In a bandsaw's head, the upper wheel's slide runs on two vertical 20 mm round bars, and a crossbar at each end holds them parallel and ties them to the frame. Taking the tension screw's axis, midway between the bars, as datum, the bars stand 58 mm to either side and the frame's mounting face 42 mm behind; that face is flat to 85 mm on either side, 11 mm thick, and has holes for M10 screws 30 mm long at ±40 mm. The band pulls with 7 kN at 87 mm in front of the bars, which the two crossbars, 305 mm apart, take as a couple of 2 kN each, forwards at the top and backwards at the bottom; the 16 mm screw turns freely through the lower one, and 1,000 pieces are wanted a year.

What matters here is the bars' spacing; the load is small for any block that reaches from the frame to the bars. Each bar passes on 1 kN, 18 mm beside its M10 screw, and the section there is 60 mm deep.

The piece is therefore a 160 mm length sawn from bright 60 x 20 mm flat, whose drawn faces need no milling. The 60 mm run from the mounting face to 18 mm in front of the bars' axes, which leaves 8 mm of metal ahead of each bore. At 160 mm it ends 5 mm short of the bends beside the mounting face.

The three 20 mm bores are reamed in one set-up. If the spacing differed between top and bottom, the bars would not be parallel and the slide would bind. The middle bore gives the screw 2 mm all round. The upper crossbar doesn't need it, but keeps it so that both are one piece.

M10 threads 22 mm deep take 19 mm of screw. An M6 thread from the front into each outer bore takes a set screw that locks the bar.

The part in CadQuery (millimetres):

```python
"""Crossbar."""

import cadquery as cq

DEPTH = 195
WALL = 3
REAR = DEPTH - WALL  # inner face of the back walls
SPINE_T = 8
PAD_Y = REAR - SPINE_T
CARRIER_Y, BAR_X, BAR_D, CARRIER_HALF, CARRIER_T = 142, 58, 20, 76, 36
CROSSBAR_T = 20
CROSSBAR_Y = (-CARRIER_T / 2, PAD_Y - CARRIER_Y)
CROSSBAR_SCREW = 40
CENTRE = [(0, 0)]

BARS = [(-BAR_X, 0), (BAR_X, 0)]

bar = (
    cq.Workplane("XY", origin=(0, CROSSBAR_Y[0], 0))
    .box(2 * (CARRIER_HALF + 4), CROSSBAR_Y[1] - CROSSBAR_Y[0], CROSSBAR_T, centered=(True, False, False))
)
bar_holes = cq.Workplane("XY").pushPoints(BARS + CENTRE).circle(BAR_D / 2).extrude(CROSSBAR_T)
screw_holes = (
    cq.Workplane("XZ", origin=(0, CROSSBAR_Y[1], 0))
    .pushPoints([(x, CROSSBAR_T / 2) for x in (-CROSSBAR_SCREW, CROSSBAR_SCREW)])
    .circle(10 / 2)
    .extrude(22)
)
clamp_holes = (
    cq.Workplane("XZ")
    .pushPoints([(x, CROSSBAR_T / 2) for x, _ in BARS])
    .circle(6 / 2)
    .extrude(-CROSSBAR_Y[0])
)

result = bar.cut(bar_holes).cut(screw_holes).cut(clamp_holes)
```
